On a two-wheeled trolley for stacked sample trays, one part has to close the lower back and tie its four neighbours together. Heights are from the floor; the datum plane is the rear face of the trolley's back.

The back is 3 mm sheet, 184 mm wide, and ends at a height of 215. Two side cheeks, 6 mm thick with 144 mm between them, carry the wheels. Above 80 their front edges stop at the datum plane; below 80 they run on forwards past it as skids, with their underside at 45. The load fork, 6 mm thick and 156 mm wide, butts against your part's front face between 188 and 194. It carries 240 N, centred 317 mm in front. Two ribs join fork and back above. These neighbours are 304 stainless. The trolley rolls on lab floors and is wiped daily.

All four neighbours meet in one plane, so a flat plate does the job: 3 mm 304 stainless, laser cut, in line with the back above it.

It reaches from 45 to 215 mm. The top edge butts against the back for a weld, and the bottom is level with the skids' underside, so it drags on nothing.

The width changes once. Up to 90 mm the plate is 144 mm wide and fits between the cheeks, where they run on forwards. Above that it is 156 mm wide and covers the cheeks' front edges, which gives a weld along each of them. The change comes 10 mm above the skids' top edge, so the corners don't foul.

The fork's moment is 240 x 0.317 = 76 N m. The tall ribs take it up as a pull on the back and a push of the fork's heel against this plate, close under its upper weld. A 116 mm hole is centred at 120 mm and leaves 10 mm below the fork.

CAD program (build123d, mm):

```python
"""Trolley apron, drawn lying flat: x is the height from the floor, z = 0 the rear face, and z points forwards to the fork."""

from build123d import *

TROLLEY_Z = (215, 1190)
TROLLEY_T = 3
CHEEK_Y = 72
CHEEK_T = 6
SKID = (440, 45, 80)
DOWN = (Align.CENTER, Align.CENTER, Align.MAX)
Z = Vector(0, 0, 1)


def above(z):
    return Plane.XY.offset(z)


def bore(face, d, depth, at=((0, 0),), lead=0):
    """Holes into a face, with a lead-in chamfer if asked."""
    with Locations(face), Locations(*at):
        Cylinder(d / 2, depth, align=DOWN, mode=Mode.SUBTRACT)
        if lead:
            Cone(d / 2, d / 2 + lead, lead, align=DOWN, mode=Mode.SUBTRACT)


def outline(points, radius=0):
    with BuildSketch(mode=Mode.PRIVATE) as shape:
        Polygon(*points, align=None)
        if radius:
            fillet(shape.vertices(), radius)
    return shape.sketch


def plate(shape, t, holes=()):
    """A flat blank; holes are (diameter, places) pairs."""
    with BuildPart() as piece:
        extrude(shape, t, dir=Z)
        for d, at in holes:
            bore(above(t), d, t, at)
    return piece.part


half = [(SKID[1], CHEEK_Y), (SKID[2] + 10, CHEEK_Y), (SKID[2] + 10, CHEEK_Y + CHEEK_T), (TROLLEY_Z[0], CHEEK_Y + CHEEK_T)]

result = plate(outline([(z, -y) for z, y in half] + half[::-1]), TROLLEY_T, [(116, [(120, 0)])])
```
